An ROV plugs two hydraulic stabs into the head of a subsea saw and reads a gauge there. One piece is to hold all three on a narrow column.

- Column: a flat front 89 mm wide, with two M10 threads on its centre line, 55 mm apart.
- Receptacles: one on each side of the column, pointing 33 degrees above horizontal. Each body is 78 mm in diameter and 170 mm long and passes beside the column. Its 112 mm flange takes three M6 screws on a 96 mm circle.
- Gauge: faces forward, below the receptacles. Case 100 mm; guard 168 mm square, on four M8 screws at 140 mm pitch that need 9 mm of thread.
- The ROV may push a stab with 2.2 kN.
- Four a year.

Two directions are needed: forward for the gauge and 33 degrees up for the stabs. One plate with two bent ears gives both without welding.

The ears start 55 mm from the centre line, so they lean back past the column with 10 mm to spare. Each is 140 mm wide, which leaves 30 mm beside its 80 mm hole. A notch between them keeps the bends apart from the flat body. The bend's inside radius is 15 mm, about one and a half thicknesses.

A tab below, offset to the left, carries the gauge.

The 9.5 mm plate holds the M8 threads. A push of 2.2 kN on one stab, 125 mm off centre, bends the body at the column's edge to about 103 MPa. It also passes 140 mm from the middle of that section, 113 mm high, and twists it to about 95 MPa in shear. Together they come to about 194 MPa, within the 355 MPa of S355.

It is laser cut, bent on the brake, then tapped.

The model, in build123d:

```python
"""Stab bracket. X runs across from the column's centre line, Y up, and Z forward from the column's front; the lower M10 screw is at Y = 1660."""

import math
from collections import namedtuple
from build123d import *

SIDES = (-1, 1)
Boss = namedtuple("Boss", "x y r")  # a circle that an outline wraps round; a plain (x, y, r) is a rounded corner
T10 = 9.53
CLEAR = {6: 6.6, 8: 9, 10: 11, 12: 13.5, 16: 17.5, 20: 22, 24: 25}
RECEPTACLE_PCD = 96
RECEPTACLE_HOLE = 80
GAUGE_HOLE = 102
GUARD_PITCH = 140
BRACKET_X, BRACKET_Z, BRACKET_TAB, BRACKET_SCREWS = 195, (1635, 1758), (25, 1395), (1715, 1660)
EAR_X, EAR_ANGLE, EAR_R, EAR_LENGTH, EAR_STAB = 55, 33, 15, 140, 74
SAW_GAUGE = (-105, 1487)
X = Vector(1, 0, 0)
Z = Vector(0, 0, 1)


def outline(corners):
    """A face through the corners: (x, y) is sharp, (x, y, r) rounded, and a Boss is wrapped."""
    spots = [Vector(c[0], c[1]) for c in corners]
    turn = math.copysign(1, sum(a.cross(b).Z for a, b in zip(spots, spots[1:] + spots[:1])))
    radii, runs = [c.r if isinstance(c, Boss) else 0 for c in corners], []
    for k, a in enumerate(spots):
        b, ra, rb = spots[(k + 1) % len(spots)], radii[k], radii[(k + 1) % len(spots)]
        lean, way = (ra - rb) / (b - a).length, (b - a).normalized()
        out = way * lean + way.cross(Z) * turn * math.sqrt(1 - lean**2)
        runs.append((a + out * ra, b + out * rb))
    with BuildSketch() as sketch:
        with BuildLine():
            for before, run, r in zip(runs[-1:] + runs, runs, radii):
                if r:
                    TangentArc(before[1], run[0], tangent=before[1] - before[0])
                Line(*run)
        make_face()
        for corner, spot in zip(corners, spots):
            if len(corner) == 3 and not isinstance(corner, Boss):
                fillet(sketch.vertices().sort_by_distance(spot)[0], corner[2])
    return sketch.sketch


def polar(r, angle, centre=(0, 0)):
    return centre[0] + r * math.cos(math.radians(angle)), centre[1] + r * math.sin(math.radians(angle))


def ring(pcd, count, start=90, centre=(0, 0)):
    return [polar(pcd / 2, start + 360 * k / count, centre) for k in range(count)]


def square(pitch, centre=(0, 0)):
    return [(centre[0] + i * pitch / 2, centre[1] + k * pitch / 2) for i in SIDES for k in SIDES]


def holes(d, points):
    with Locations(*[tuple(p) for p in points]):
        Circle(d / 2, mode=Mode.SUBTRACT)


def stab_seat(centre):
    holes(RECEPTACLE_HOLE, [centre])
    holes(6, ring(RECEPTACLE_PCD, 3, centre=centre))


def gauge_seat(centre):
    holes(GAUGE_HOLE, [centre])
    holes(8, square(GUARD_PITCH, centre))


EAR_MID = (EAR_X + BRACKET_X) / 2
EAR_PLANE = Plane((0, BRACKET_Z[1] + EAR_R * math.sin(math.radians(EAR_ANGLE)), EAR_R * (math.cos(math.radians(EAR_ANGLE)) - 1)), x_dir=X,
                  z_dir=Z.rotate(Axis.X, -EAR_ANGLE))


def bracket_body():
    """The stab bracket up to where its ears start to bend."""
    low, bend = BRACKET_Z
    notch = bend - T10
    with BuildSketch() as sketch:
        add(outline([(-BRACKET_X, BRACKET_TAB[1], 12), (*BRACKET_TAB, 12), (BRACKET_TAB[0], low, 12), (BRACKET_X, low, 12), (BRACKET_X, bend),
                     (EAR_X, bend), (EAR_X, notch, 4),
                     (-EAR_X, notch, 4), (-EAR_X, bend), (-BRACKET_X, bend)]))
        holes(CLEAR[10], [(0, z) for z in BRACKET_SCREWS])
        gauge_seat(SAW_GAUGE)
    return sketch.sketch


def bracket_ears():
    with BuildSketch() as sketch:
        for side in SIDES:
            add(outline([(side * EAR_X, 0), (side * BRACKET_X, 0), (side * BRACKET_X, EAR_LENGTH, 30), (side * EAR_X, EAR_LENGTH, 30)]))
            stab_seat((side * EAR_MID, EAR_STAB))
    return sketch.sketch


with BuildPart() as piece:
    extrude(bracket_body(), amount=T10)
    for root in piece.faces().filter_by(Axis.Y).group_by(Axis.Y)[-1]:
        revolve(root, Axis((0, BRACKET_Z[1], -EAR_R), -X), EAR_ANGLE)
    extrude(EAR_PLANE * bracket_ears(), amount=T10)

result = piece.part
```
